- One of two side plates that form the frame of a folding corkscrew's handle.
- Datum: head rivet axis, x toward the tail, y toward the back.
- Inner face: a 2.5 mm slot that holds a spacer and a spring, pierced for 3 mm rivets at (20.5, 0.7), (38, 11.5), (63.5, 6.2) and (77.5, 6.4).
- The 3 mm head rivet passes at (0, 0) and a 2 mm pin at (47, 8.8).
- Pivot and stop rivets end in tenons that are spread in this plate: 2.0 mm at (30, -4.9), the worm, and (95.5, 2.5); 2.8 mm at (106.8, -0.7), the knife.
- A wooden scale is glued to the outer face, from about x = 29 on the back and x = 43 on the belly to the tail. The levers swing over the bare face ahead of it. No rivet's spread end may stand proud on either.
- The shut blade must show above the back at x = 77, y = 14.4, for a thumbnail.
- Load on this plate: 200 N at the worm, 62 N from the hand at x = 98.
- Wet hands and wine. 100,000 a year.

The plate is a beam with its load near one end, and every joint of the tool passes through it. I blank it from 1.2 mm 420 stainless sheet, which resists wine and the rubbing of the moving tangs.

A lug on the belly carries the worm's pivot and leaves 3.1 mm of steel below the hole. The outline narrows to about 8.7 mm near x = 78. There the hand's moment is 62 N × 20 mm = 1,240 N·mm, and the section with its rivet hole sees about 90 MPa.

The rivet holes are countersunk at 90°, 0.5 mm deep, so the spread ends lie flush, five under the scale and two, at (20.5, 0.7) and (30, -4.9), on the bare face under the levers, and 0.7 mm of straight hole remains. The head rivet and the pin get 0.1 mm of play and no countersink. The back drops toward the tail and leaves the blade's nail groove in reach. All outer corners are rounded for the die and the hand.

The model, in FreeCAD:

```python
"""Lower liner."""

import math

import FreeCAD as App
import Part
from FreeCAD import Vector

SLOT = 2.5  # the spacer, and the backspring where it is riveted
LINER_T = 1.2
PLAY = 0.1
HEAD = (0, 0)
HEAD_RIVET_D = 3.0
SINK = 0.5  # depth of the 90 degree heads that lie flush in the liners
RIVET_D = 3.0  # as set: swollen to fill its holes
PIVOT_TENON_D = 2.0  # the shoulder takes the blow, so the slot stays open
BUSH_TENON_D = 2.8  # the knife's hollow steel rivet, round the rear pin
PIN_D = 2.0
WORM_PIVOT = (30, -4.9)
STOP_RIVET = (95.5, 2.5)  # the shut blade rests on it
SPACER_RIVETS = [(20.5, 0.7), (38, 11.5)]
SPRING_RIVETS = [(63.5, 6.2), (77.5, 6.4)]
RIVETS, SHOULDER_RIVETS = [*SPACER_RIVETS, *SPRING_RIVETS], [WORM_PIVOT, STOP_RIVET]
FRONT_PIN, KNIFE_PIVOT = (47, 8.8), (106.8, -0.7)
NOSE = [(-4.8, -4, 4.5), (-4.8, 7.3, 9), (11.5, 13, 60)]
BACK = [(49, 19.3, 100), (81, 10.4, 60), (94, 10.7, 5), (108, 4.5, 55)]
TAIL = (119.5, -7.5, 1.1)
BELLY = [(98.5, -5.5, 40), (78.5, 4.8, 38), (57, 0.7, 35)]
LUG = [(36, 0.7, 3), (33.5, -9, 3.5), (27, -9, 4), (20.5, -4, 5)]  # carries the worm
HANDLE = [*NOSE, *BACK, TAIL, *BELLY, *LUG]
OUTER_Z = -SLOT / 2 - LINER_T


def outline(corners, z):
    """A face with these rounded corners."""
    points = [Vector(x, y, z) for x, y, _ in corners]
    arcs = []
    for i, (_, _, r) in enumerate(corners):
        corner = points[i]
        to_last = (points[i - 1] - corner).normalize()
        to_next = (points[(i + 1) % len(points)] - corner).normalize()
        half = to_last.getAngle(to_next) / 2
        inward = (to_last + to_next).normalize()
        setback = r / math.tan(half)
        start = corner + to_last * setback
        middle = corner + inward * (r / math.sin(half) - r)
        end = corner + to_next * setback
        arcs.append((start, middle, end))
    edges = []
    for i, (start, middle, end) in enumerate(arcs):
        edges.append(Part.Arc(start, middle, end).toShape())
        edges.append(Part.LineSegment(end, arcs[(i + 1) % len(arcs)][0]).toShape())
    return Part.Face(Part.Wire(edges))


def drill(plate, points, d):
    """The plate with holes right through it."""
    for x, y in points:
        plate = plate.cut(Part.makeCylinder(d / 2, LINER_T + 2, Vector(x, y, OUTER_Z - 1)))
    return plate


def countersink(plate, points, d):
    """The plate with holes sunk for 90 degree heads on its outer face."""
    plate = drill(plate, points, d)
    r = d / 2 + SINK
    for x, y in points:
        plate = plate.cut(Part.makeCone(r, 0, r, Vector(x, y, OUTER_Z)))
    return plate


plate = outline(HANDLE, OUTER_Z).extrude(Vector(0, 0, LINER_T))
plate = drill(plate, [HEAD], HEAD_RIVET_D + PLAY)
plate = drill(plate, [FRONT_PIN], PIN_D + PLAY)
plate = countersink(plate, RIVETS, RIVET_D)
plate = countersink(plate, SHOULDER_RIVETS, PIVOT_TENON_D)
plate = countersink(plate, [KNIFE_PIVOT], BUSH_TENON_D)

result = plate
Part.show(result)
```
